- One screw for two jobs on a hand sheet roller, always set by fingers.
- Pinch job: through an M8 thread 10 long. The tip must reach 25.5 below the plate's edge, press on a bronze flat 6.2 wide, and back off by 15.5. Set to about 1,250 N; rolling can raise this to 3,500 N.
- Lifting job: through an M8 thread 19.5 long. The tip must reach 37.5 past the plate's edge and push a bronze block with 1,000 N.
- It must hold its setting while the machine runs.
- Oily fingers, dry workshop.
- Four per machine: 8,000 a year.

The lifting job sets the length. The tip has to reach 37.5 in, so 43 under the head leaves 5.5 between head and plate at full lift. The same screw then covers the pinch job.

At 8,000 a year it is a bar-lathe part, so I use free-cutting steel, turned, knurled and zinc plated. The tip is a dog point of 5.5 diameter, which sits wholly on the 6.2 flat and keeps the thread's end from being crushed. It is the weakest section: 3,500/23.8 = 147 MPa.

Setting 1,250 N takes about 0.2 × 8 × 1,250 = 2 N m. That is near what fingers can give, so the knob is 24 across and 6.5 high, with a diamond knurl for oily hands. A 15 mm collar holds it 3.5 further from the plate. The M8 thread has a lead angle of only about 3°, so it stays where it is set.

The model, in FreeCAD:

```python
"""Thumbscrew. Its origin is the middle of the dog point's face."""

from math import cos, radians
import FreeCAD as App
import Part
from FreeCAD import Vector

THUMB_M, THUMB_L = 8, 43
KNOB_D, KNOB_H, KNOB_CHAMFER = 24, 6.5, 0.8
KNURL_TEETH, KNURL_ANGLE, KNURL_DEPTH = 48, 30, 0.3  # diamond knurl on the rim
COLLAR_D, COLLAR_H = 15, 3.5
DOG_D, DOG_L = 5.5, 2.5


def half_section(points):
    """Half the section of a turned piece, through (radius, z)."""
    corners = [Vector(r, 0, z) for r, z in points]
    return Part.Face(Part.makePolygon(corners + corners[:1]))


def knurl_groove(hand):
    """One vee of the diamond knurl, leaning to the right or left, with its mouth on x = 0."""
    half_length = KNOB_H / 2 / cos(radians(KNURL_ANGLE))
    corners = [Vector(-KNURL_DEPTH, 0, -half_length),
               Vector(KNURL_DEPTH, -2 * KNURL_DEPTH, -half_length),
               Vector(KNURL_DEPTH, 2 * KNURL_DEPTH, -half_length)]
    vee = Part.Face(Part.makePolygon(corners + corners[:1]))
    groove = vee.extrude(Vector(0, 0, 2 * half_length))
    return groove.rotated(Vector(0, 0, 0), Vector(1, 0, 0), hand * KNURL_ANGLE)


knob = THUMB_L + COLLAR_H
lead = (THUMB_M - DOG_D) / 2
section = half_section([(0, 0), (DOG_D / 2, 0), (DOG_D / 2, DOG_L), (THUMB_M / 2, DOG_L + lead), (THUMB_M / 2, THUMB_L),
                        (COLLAR_D / 2, THUMB_L), (COLLAR_D / 2, knob),
                        (KNOB_D / 2 - KNOB_CHAMFER, knob), (KNOB_D / 2, knob + KNOB_CHAMFER),
                        (KNOB_D / 2, knob + KNOB_H - KNOB_CHAMFER), (KNOB_D / 2 - KNOB_CHAMFER, knob + KNOB_H),
                        (0, knob + KNOB_H)])
screw = section.revolve(Vector(0, 0, 0), Vector(0, 0, 1), 360)
for groove in (knurl_groove(1), knurl_groove(-1)):
    groove = groove.translated(Vector(KNOB_D / 2, 0, knob + KNOB_H / 2))
    screw = screw.cut([groove.rotated(Vector(0, 0, 0), Vector(0, 0, 1), i * 360 / KNURL_TEETH)
                       for i in range(KNURL_TEETH)])

result = screw.removeSplitter()
Part.show(result)
```
